- Carries one drive wheel of a 51.5 kg guide robot and lets it follow ramps, 4.6° down and 4.2° up. Heights are from the floor, lengths from the axle.
- Pivot: 160 ahead, 41 high. Two bushes, 14 outside and 12 long with 1 mm flanges, run on a 12 mm shoulder 30 long.
- Axle: 16 mm, 82.5 high, laid in from above. A clamp with two M6 screws 34 apart presses on its flat, 7 above centre.
- The tyre's middle runs 78 outboard of the arm's.
- Spring: 22 across, 48 behind, its foot 72 high, 84 N.
- A flat beam to the opposite arm lies on top, with two M5 screws 98 and 122 ahead.
- A rubber stop, 60 ahead, reaches down to 60 high.
- The chassis underside is 70 high, open from 42 ahead to 68 behind.
- Worst load: all 505 N on this tyre, against the stop. Floors are wet.
- 300 a year, for both sides.

The arm must pass under the chassis at its front and rise through the opening at the axle. So it is a low bar, 22 high, with its top at 52, and a head that climbs to 89. With beam and screw heads on it the bar still clears the plate at full travel.

I mill it from 6061-T6, 27.7 wide: with both bush flanges that leaves 0.3 of play on the 30 mm shoulder. The outline is symmetrical across its width, so one piece serves both sides.

The full 505 N bends the bar at the stop with 505 × 60 = 30 N·m, or 14 MPa on 2,230 mm³. The tyre's offset twists it with 39 N·m, about 13 MPa. Both are small for this alloy.

The axle drops into an open slot. The head ends 0.5 below the axle's flat, so the clamp bears on the axle and not on the arm. A 3 mm pocket, 23 across, keeps the spring in place.

The model, in build123d:

```python
"""Swing arm. x runs to the robot's back, y up from the floor."""

from build123d import *

SIDES = (1, -1)
WHEEL_D = 165
AXLE_D = 16
AXLE_FLAT = 7
AXLE_Z = WHEEL_D / 2
PIVOT_Y = -160
PIVOT_Z = 41
PIVOT_L = 30
BUSH_D = 14
SWING_W, SWING_BAR_H, SWING_TAIL_Y, SWING_TAIL_Z, SWING_TAIL_H = PIVOT_L - 2.3, 22, 62, 75, 15
SWING_BAR_TOP = PIVOT_Z + SWING_BAR_H / 2
CLAMP_PITCH = 34
CLAMP_L = 54
CLAMP_Z = AXLE_Z + AXLE_FLAT
BEAM_Y = -110
BEAM_PITCH = 24
SPRING_Y = 48
SPRING_D = 22
SPRING_SEAT = 3
SPRING_Z = SWING_TAIL_Z - SPRING_SEAT


def rod(plane, d, start, end):
    return Solid.make_cylinder(d / 2, end - start, plane.offset(start))


SWING_TOP = CLAMP_Z - 0.5  # the axle's flat stands proud, so the clamp bears on it


def swing_outline():
    """A low bar under the chassis, whose head rises through the well to the axle."""
    nose, low, head, belly = PIVOT_Y - SWING_BAR_H / 2, PIVOT_Z - SWING_BAR_H / 2, CLAMP_L / 2, SWING_TAIL_Z - SWING_TAIL_H
    hollows = [(belly - low - head, belly), (head, SWING_TAIL_Z), (-head, SWING_BAR_TOP)]
    with BuildSketch() as outline:
        Polygon((nose, low), (-head, low), hollows[0], (SWING_TAIL_Y, belly), (SWING_TAIL_Y, SWING_TAIL_Z), hollows[1], (head, SWING_TOP), (-head, SWING_TOP), hollows[2], (nose, SWING_BAR_TOP), align=None)
        fillet(outline.vertices().group_by(Axis.X)[0], 10)
        fillet([outline.vertices().sort_by_distance(p)[0] for p in hollows], 8)
        with Locations((0, AXLE_Z + 10)):
            SlotCenterToCenter(20, AXLE_D, rotation=90, mode=Mode.SUBTRACT)
    return outline.sketch


SWING_TAPS = [*((k * CLAMP_PITCH / 2, SWING_TOP, 6, 16) for k in SIDES), *((BEAM_Y + k * BEAM_PITCH / 2, SWING_BAR_TOP, 5, 13) for k in SIDES)]  # place, thread, depth

with BuildPart() as arm:
    extrude(swing_outline(), SWING_W / 2, both=True)
    with Locations((PIVOT_Y, PIVOT_Z)):
        Hole(BUSH_D / 2)
    chamfer(arm.edges().filter_by(GeomType.CIRCLE).filter_by(lambda e: abs(e.radius - BUSH_D / 2) < 0.01), 0.4)
    add([rod(Plane((x, y, 0), z_dir=(0, -1, 0)), size, 0, depth) for x, y, size, depth in SWING_TAPS], mode=Mode.SUBTRACT)
    add(rod(Plane((SPRING_Y, SPRING_Z, 0), z_dir=(0, 1, 0)), SPRING_D + 1, 0, SPRING_SEAT), mode=Mode.SUBTRACT)

result = arm.part
```
